- Needed: 300,000 a year, for a rail-mounted earth-leakage breaker, 230 V, in air from -25 to +40 °C.
- It closes the neutral side and keeps the electronics and trip unit in their seats.
- Datum: x from mid-length toward the supply end, z up from the foot, t inward from the outer side face.
- Frame: joint at t 9 mm at the ends, t 5.5 on the nose. Its tubes round the two lower rivets, up to 6.3 mm wide, end at t 3. Its screw wells, 9.2 mm wide at x ±31.5, reach out to t 4.4 from z 41.3 up.
- Terminals of the neutral pole: two, with screws at x ±31.5, t 9. Their cages, 11.6 mm across t and 7.6 along x, slide up and down on 5.6 x 1.6 mm tongues with their top at z 28.5. Wires enter through 9 mm mouths in the ends, z 17.8 to 27.3.
- Circuit board: face at t 16, on pegs in 2 mm holes at (-5.3, 10.7), (17.8, 10.7), (16.5, 50).
- Trip unit: yoke edges at t 5.2, legs at x -17 and -2. Its core's 6.6 mm flange ends at x -1.2, z 42, t 12, and is struck toward +x. A 1.5 mm striker comes out along that axis.
- Test spring: coil ends at t 9.95, on a 1.5 mm pin ending at t 7.8, at (5, 56).
- Four 4 mm rivets, heads 5.2 x 0.4: (±18.8, 63), (-31.7, 12.2), (28.7, 10.3).

Closing this cover should also secure the board, trip unit and test spring, so that none of them needs a screw. I mould it in flame-retardant PA6 with 30% glass. The walls are 1.5 mm, save beside the two upper rivet wells and round the wire mouths, where the ends are 3 to 4 mm thick. Every post points along the mould's opening.

Three posts, 3 mm at the root, reach 14.45 mm inward and stop 0.05 mm above the board. They are still about 2.7 mm wide at the tip, so they cannot enter its 2 mm holes. Two pads stop 0.1 mm from the yoke's edges.

The plunger's blow could drive the core out of its yoke. A rib, 1.5 mm thick and 4 mm high at its root, stands about 0.1 mm behind the flange. It overlaps the flange by 1.8 mm and ends 1.5 mm short of the axis, which leaves the striker free.

A 3.8 mm boss takes the last 2 mm of the test pin in a 1.8 mm hole. Its end lies 0.15 mm over the coil and keeps it on the pin. The rivet heads sit in 6 mm wells, 1.4 mm below the side face. The two upper wells leave only 0.4 mm of wall to the nose's top and 0.5 mm to its sides, so I must check the first mouldings there for poor filling, and for cracks after riveting. Round the wire mouths I must check them for sink marks.

CAD program (CadQuery, mm):

```python
"""Neutral cover. x and z are the brief's; y runs outward from the middle of the case, so y = 18 - t."""

import math
import cadquery as cq

DRAFT, LOW_WALL = 0.5, 3  # walls up to LOW_WALL high take no draft
SIDE, NOSE, END, FOOT = 18, 22.5, 38.7, 36.8
TOP, SHOULDER, KNEE, ANKLE = 66.6, 43.3, 16.5, 10
WALL, RIB = 1.5, 1.2
INSIDE = SIDE - WALL
PHASE_FLOOR = -2.5
NEUTRAL_SEAM = 9
NOSE_SEAM = 12.5
RAIL_Z, RAIL_HALF, RAIL_SLOT, HOOK_X, RELIEF_X = 5.5, 17.7, 1.2, 15.9, -19.8  # 35 mm hat rail, EN 60715
RIVETS = [(-18.8, 63), (18.8, 63), (-31.7, 12.2), (28.7, 10.3)]
RIVET_D = 4
RIVET_WELL = 6
RIVET_SEAT = 16.2
RIVET_TUBE = 6.2
POLE = 9
SCREW_X = 31.5
WELL_BOSS = 9.2
WELL_TOP = 45
LIP, LIP_HALF = (38, 39.5, 27.3, 33.8), 14.9
SILL, EAR_Z = 17.8, 30.7
MOUTHS = [(35, SILL, 27.3, 9), (35, 27.2, 29.9, 5.8), (36.45, 29.8, 30.8, 5.8), (38.2, 27.2, 30.8, 7), (36.45, EAR_Z, 32.7, 9)]  # from x, z, to z, width
POCKET_X, POCKET_END = 26.1, 35.45
TONGUE_Z = 26.9
TONGUE_T = 1.6
TONGUE_W = 5.6
TONGUE_TOP = TONGUE_Z + TONGUE_T
CAGE_W = 11.6
COIL_Z = 42
LEAK_Y = 6
YOKE_X = (-17, -2)
YOKE_W = 13.6
STRIKER_D = 1.5
CORE_FLANGE = (6.6, 0.8)
BOARD_Y, BOARD_T, BOARD_PEGS = 1, 1, [(-5.3, 10.7), (17.8, 10.7), (16.5, 50)]
TEST_PINS, TEST_PIN_D, TEST_PIN_L, TEST_LEG_Y = [(5, 56), (12, 53.9), (18, 54.2)], 1.5, 10, 7.7  # post, rest, contact


def side_view(root):
    return cq.Workplane("XZ", origin=(0, root, 0))


def layer(view, root, tip, draft=None):
    """Extrudes the side view from y = root to y = tip, drafted toward the tip."""
    if draft is None:
        draft = DRAFT if abs(tip - root) > LOW_WALL + 0.01 else 0
    return view.extrude(root - tip, taper=draft)


def boxes(root, tip, *spans, both_ends=False):
    """Rectangles given as (x0, x1, z0, z1)."""
    body = side_view(root)
    for x0, x1, z0, z1 in spans:
        for s in (1, -1) if both_ends else (1,):
            view = body.moveTo(s * (x0 + x1) / 2, (z0 + z1) / 2).rect(x1 - x0, z1 - z0)
            body = layer(view, root, tip)
    return body


def discs(root, tip, d, *centres, draft=None):
    return layer(side_view(root).pushPoints(list(centres)).circle(d / 2), root, tip, draft)


def outline(root, tip, *corners):
    """A convex polygon; a third number rounds that corner, which must be square."""
    points = [cq.Vector(c[0], c[1], 0) for c in corners]
    view = side_view(root)
    for i, (corner, p) in enumerate(zip(corners, points)):
        r = corner[2] if len(corner) > 2 else 0
        back = (points[i - 1] - p).normalized() * r
        ahead = (points[(i + 1) % len(points)] - p).normalized() * r
        start = p + back
        view = view.lineTo(start.x, start.y) if i else view.moveTo(start.x, start.y)
        if r:
            middle = p + (back + ahead) * (1 - math.sqrt(0.5))
            end = p + ahead
            view = view.threePointArc((middle.x, middle.y), (end.x, end.y))
    return layer(view.close(), root, tip)


def make_case_form():
    """The outside of the case on the cover's side."""
    ys = (PHASE_FLOOR, SIDE)
    slot_z = RAIL_Z - RAIL_SLOT
    case = outline(*ys, (-FOOT, RAIL_Z), (FOOT, RAIL_Z), (FOOT, ANKLE), (END, KNEE), (END, SHOULDER, 1),
                   (-END, SHOULDER, 1), (-END, KNEE), (-FOOT, ANKLE))
    nose = outline(*ys, (-NOSE, KNEE), (NOSE, KNEE), (NOSE, TOP, 2.5), (-NOSE, TOP, 1.5))
    left_foot = outline(*ys, (-FOOT, 0, 1.2), (RELIEF_X, 0, 1.5), (RELIEF_X, ANKLE), (-FOOT, ANKLE))
    right_foot = boxes(*ys, (RAIL_HALF, FOOT, WALL, ANKLE))
    # the hook's sloping top runs on into the right foot
    hook = outline(*ys, (HOOK_X, 0, 1.5), (FOOT, 0, 1.2), (FOOT, 2 * slot_z - 3.8),
                   (2 * RAIL_HALF - HOOK_X, 2 * slot_z - 3.8), (HOOK_X, 3.8))
    lips = boxes(PHASE_FLOOR, LIP_HALF, LIP, both_ends=True)  # lips over the wire mouths
    return case.union(nose).union(left_foot).union(right_foot).union(hook).union(lips)


def well_bosses(play=0.0):
    width = WELL_BOSS + 2 * play
    return (
        cq.Workplane("XY", origin=(0, 0, SHOULDER - WALL - 0.5))
        .pushPoints([(SCREW_X, 0), (-SCREW_X, 0)])
        .slot2D(2 * POLE + width, width, 90)
        .extrude(WELL_TOP - SHOULDER + WALL + 0.5)
    )


def chamber(body, floor, seam):
    """Hollows the cover and gives it the upper rivet tubes, and the pockets and mouths of two terminals."""
    foot, end, nose, shoulder = FOOT - WALL, END - WALL, NOSE - WALL, SHOULDER - WALL
    hollow = (
        outline(seam, floor, (-foot, RAIL_Z + WALL), (foot, RAIL_Z + WALL), (foot, ANKLE + 0.3), (end, KNEE + 0.3),
                (end, shoulder), (-end, shoulder), (-end, KNEE + 0.3), (-foot, ANKLE + 0.3))
        .union(outline(seam, floor, (-nose, KNEE), (nose, KNEE), (nose, TOP - WALL, 1), (-nose, TOP - WALL, 1)))
        .union(boxes(seam, floor, (-foot, RELIEF_X - WALL, WALL, ANKLE), (RAIL_HALF + WALL, foot, WALL, ANKLE)))
    )
    body = body.cut(hollow)

    def pole(width):
        """The edge, on this piece's side, of something centred on the pole."""
        return POLE + width / 2

    body = body.union(boxes(floor, seam, (POCKET_X, POCKET_X + RIB, KNEE, shoulder + 0.5),
                            (POCKET_X, end + 0.5, KNEE - 0.5, SILL - 0.1),
                            (POCKET_END, end + 0.5, KNEE, LIP[3]), both_ends=True))
    tubes = discs(floor, NOSE_SEAM, RIVET_TUBE, *RIVETS[:2])
    webs = boxes(floor, NOSE_SEAM, (RIVETS[1][0], nose + 0.5, RIVETS[1][1] - 2, TOP - 1), both_ends=True)
    body = body.union(tubes.union(webs))
    # rails that keep the cages from turning
    body = body.union(boxes(floor, pole(CAGE_W + 0.3), (POCKET_X + 0.5, 28.8, KNEE + 0.2, shoulder + 0.5),
                            (34.2, POCKET_END + 0.2, KNEE + 0.2, shoulder + 0.5), both_ends=True))
    for x, z0, z1, width in MOUTHS:
        body = body.cut(boxes(seam, pole(width), (x, END + 2, z0, z1), both_ends=True))
    return body.cut(boxes(seam, pole(TONGUE_W + 0.2),
                          (POCKET_X - 1, POCKET_X + RIB + 0.3, TONGUE_Z - 0.05, TONGUE_TOP + 0.05), both_ends=True))


def core_stop(floor, tip):
    """Backs a fixed core's flange against the plunger's blows"""
    x = YOKE_X[1] + CORE_FLANGE[1] + 0.05
    return boxes(floor, tip, (x, x + WALL, COIL_Z - 2, COIL_Z + 2))


def rivet_seats(body):
    return (
        body.union(discs(INSIDE, RIVET_SEAT - RIB, RIVET_WELL + 0.8, *RIVETS[:2]))
        .union(discs(INSIDE, RIVET_SEAT - RIB, RIVET_WELL + 2, *RIVETS[2:]))
        .cut(discs(RIVET_SEAT - RIB, 0, RIVET_TUBE + 0.1, *RIVETS[2:], draft=-DRAFT))  # room for the frame's tubes
        .cut(discs(SIDE, RIVET_SEAT, RIVET_WELL, *RIVETS))
        .cut(discs(SIDE, 0, RIVET_D + 0.2, *RIVETS, draft=0))
    )


cover = make_case_form().cut(side_view(NEUTRAL_SEAM).rect(200, 200).extrude(50))
cover = chamber(cover, INSIDE, NEUTRAL_SEAM)
# On the nose the frame reaches further than at the ends.
cover = cover.cut(boxes(NEUTRAL_SEAM, NOSE_SEAM, (-POCKET_X + 0.6, POCKET_X - 0.6, 40, 75)))
cover = cover.cut(well_bosses(0.05))
cover = cover.union(boxes(INSIDE, LEAK_Y + YOKE_W / 2 + 0.1,
                          (YOKE_X[0] - 0.1, YOKE_X[0] + 1.1, COIL_Z - 4, COIL_Z + 7),
                          (YOKE_X[1] - 1.1, YOKE_X[1] + 1, COIL_Z - 4, COIL_Z + 4)))
cover = cover.union(core_stop(INSIDE, LEAK_Y + STRIKER_D))
cover = cover.union(discs(INSIDE, BOARD_Y + BOARD_T + 0.05, 3, *BOARD_PEGS))
# steadies the test spring's post and keeps the coil down on it
cover = cover.union(discs(INSIDE, TEST_LEG_Y + 0.5, 3.8, TEST_PINS[0]))
cover = cover.cut(discs(TEST_LEG_Y, BOARD_Y + TEST_PIN_L, TEST_PIN_D + 0.3, TEST_PINS[0], draft=0))
cover = rivet_seats(cover)

result = cover
```
